- Joins a glass lifter's turning frame to the bar it hangs on; carries rotation and tilt.
- Datum: rotation axis; y up, depth from the glass. Frame plate's face: depth 67.
- Spindle: 40 mm journal to depth 87, 30 mm from 92, in flanged bushes 40/44 and 30/34, 16 long overall, 2 mm flanges. Front thrust face: depth 135.2.
- Tilt pin: 20 mm, at depth 106, y 28, in 20/23 bushes with 1.5 mm flanges and 15 mm barrels. Cheeks 63.5 apart; a 2 mm shim each side.
- Latch rod: 25.4 mm, at depth 106, y 106; there it pushes the block away from the glass with 9.1 kN. Lifted, it is at 108.7, 128.3.
- A 12.7 mm wear plate continues the rod's track forward.
- Plunger M20x1.5 at y -84; 4 mm slide pad on M4 screws at x ±17, y -119.
- Outdoors; 200 a year.

Two crossing bearings and a latch notch must hold their places to each other, so I mill the block from one piece of C45. Flanges and shims take 7 mm of the 63.5, which leaves 56 mm of width and 0.5 mm of play.

The back is at depth 72, with room for the slide pad and 1 mm of air; the front is at 133. The head is an arc of 86 mm round the tilt pin, which the lifted rod clears by 1.7 mm. The notch is 26.4 mm wide. Ten millimetres below the rod's contact, its front horn is 15.8 mm thick, and bends by about 50 MPa.

A 12 mm deep slot in front takes the wear plate, held by two 6 mm cross pins. Between the two bores only 1 mm of wall is left at mid-width, but the tilt bushes sit outside it. The bush seats are chamfered to clear the bend under each flange. The tail is thinned to 15 mm for the plunger.

CAD program (FreeCAD, mm):

```python
"""Swivel block."""

import math
import FreeCAD as App
import Part
from FreeCAD import Vector

OUT = Vector(0, 0, 1)
IN = Vector(0, 0, -1)
SIDES = (1, -1)
M4 = 4
M20_FINE = 20
INDEX_FRONT = 67
INDEX_RADIUS = 84
BLOCK_WIDTH, BLOCK_FRONT, BLOCK_LOW, TAIL_FRONT, TAIL_END = 56, 133, -36, 87, -134
SLIDE_GAP, SLIDE_THICK = 1, 4
BLOCK_BACK = INDEX_FRONT + SLIDE_GAP + SLIDE_THICK
PIVOT_DEPTH = 106
PIVOT_Y = 28
BUSH_D = 23
BUSH_FLANGE = 1.5
CAM_R = 86
REAR_JOURNAL = 40
FRONT_JOURNAL = 30
HUB_BUSH_WALL = 2
HUB_BUSH_BEND = 2
SEAT_LENGTH = 15
REAR_SEAT_D, FRONT_SEAT_D = REAR_JOURNAL + 2 * HUB_BUSH_WALL, FRONT_JOURNAL + 2 * HUB_BUSH_WALL
TAPER_ROOM_D = 41
TAPER_ROOM_TO = 94
BLOCK_BORE = 31
TONGUE_DEPTH, TONGUE_LOW, SLOT_WIDTH, DOWEL, DOWEL_Y = 12, 48, 13.5, 6, (58, 98)
SLIDE_SCREWS = [(s * 17, -119) for s in SIDES]
STEP_R = 9  # the end mill rounds the corner above the tail
ROD_D = 25.4
LATCH_Y = 106
NOTCH = ROD_D + 1


def drill(shape, holes):
    """Drills the shape; each hole is (at, along, d, depth)."""
    for at, along, d, depth in holes:
        shape = shape.cut(Part.makeCylinder(d / 2, depth, Vector(*at), along))
    return shape


def slot(at, across, width, length, depth):
    """A slot that runs up along y from its round end, centred on at."""
    side = across * (width / 2)
    up = Vector(0, length, 0)
    end = Part.Arc(at + side, at - Vector(0, width / 2, 0), at - side).toShape()
    sides = Part.makePolygon([at - side, at - side + up, at + side + up, at + side])
    return Part.Face(Part.Wire([end] + sides.Edges)).extrude(depth)


def point(z, y):
    """A point of the profile, on the block's left side."""
    return Vector(-BLOCK_WIDTH / 2, y, z)


def cam_y(z):
    """Height of the cam's arc at depth z."""
    return PIVOT_Y + math.sqrt(CAM_R**2 - (z - PIVOT_DEPTH)**2)


across_block = Vector(BLOCK_WIDTH, 0, 0)
bend = STEP_R * (1 - math.sqrt(0.5))
tail = Part.makePolygon([
    point(BLOCK_BACK, cam_y(BLOCK_BACK)),
    point(BLOCK_BACK, TAIL_END),
    point(TAIL_FRONT, TAIL_END),
    point(TAIL_FRONT, BLOCK_LOW - STEP_R),
])
step = Part.Arc(
    point(TAIL_FRONT, BLOCK_LOW - STEP_R),
    point(TAIL_FRONT + bend, BLOCK_LOW - bend),
    point(TAIL_FRONT + STEP_R, BLOCK_LOW),
).toShape()
front = Part.makePolygon([
    point(TAIL_FRONT + STEP_R, BLOCK_LOW),
    point(BLOCK_FRONT, BLOCK_LOW),
    point(BLOCK_FRONT, cam_y(BLOCK_FRONT)),
])
cam = Part.Arc(
    point(BLOCK_FRONT, cam_y(BLOCK_FRONT)),
    point(PIVOT_DEPTH, PIVOT_Y + CAM_R),
    point(BLOCK_BACK, cam_y(BLOCK_BACK)),
).toShape()
block = Part.Face(Part.Wire(tail.Edges + [step] + front.Edges + [cam])).extrude(across_block)

block = block.cut(slot(point(PIVOT_DEPTH, LATCH_Y - 3), OUT, NOTCH, NOTCH, across_block))  # the latch rod lies here
block = drill(block, [(point(PIVOT_DEPTH, PIVOT_Y), Vector(1, 0, 0), BUSH_D, BLOCK_WIDTH)])
block = drill(block, [(point(BLOCK_FRONT - TONGUE_DEPTH / 2, y), Vector(1, 0, 0), DOWEL, BLOCK_WIDTH) for y in DOWEL_Y])
block = block.cut(slot(Vector(0, TONGUE_LOW, BLOCK_FRONT), Vector(1, 0, 0), SLOT_WIDTH, CAM_R, IN * TONGUE_DEPTH))
block = drill(block, [
    ((0, 0, BLOCK_BACK), OUT, REAR_SEAT_D, SEAT_LENGTH),
    ((0, 0, BLOCK_BACK), OUT, TAPER_ROOM_D, TAPER_ROOM_TO - BLOCK_BACK),
    ((0, 0, BLOCK_FRONT), IN, FRONT_SEAT_D, SEAT_LENGTH),
    ((0, 0, BLOCK_BACK), OUT, BLOCK_BORE, BLOCK_FRONT - BLOCK_BACK),
    ((0, -INDEX_RADIUS, BLOCK_BACK), OUT, M20_FINE, TAIL_FRONT - BLOCK_BACK),
])
block = drill(block, [((x, y, BLOCK_BACK), OUT, M4, TAIL_FRONT - BLOCK_BACK) for x, y in SLIDE_SCREWS])
block = block.removeSplitter()

for d, axis, ends, size in (
    (REAR_SEAT_D, OUT, [0], HUB_BUSH_BEND),
    (FRONT_SEAT_D, OUT, [-1], HUB_BUSH_BEND),
    (BUSH_D, Vector(1, 0, 0), [0, -1], BUSH_FLANGE),
):
    mouths = [e for e in block.Edges if isinstance(e.Curve, Part.Circle) and abs(2 * e.Curve.Radius - d) < 0.01]
    mouths.sort(key=lambda e: e.CenterOfMass.dot(axis))
    block = block.makeChamfer(size, [mouths[k] for k in ends])  # clears the bend under the flange of an ISO 3547 bush

result = block
Part.show(result)
```
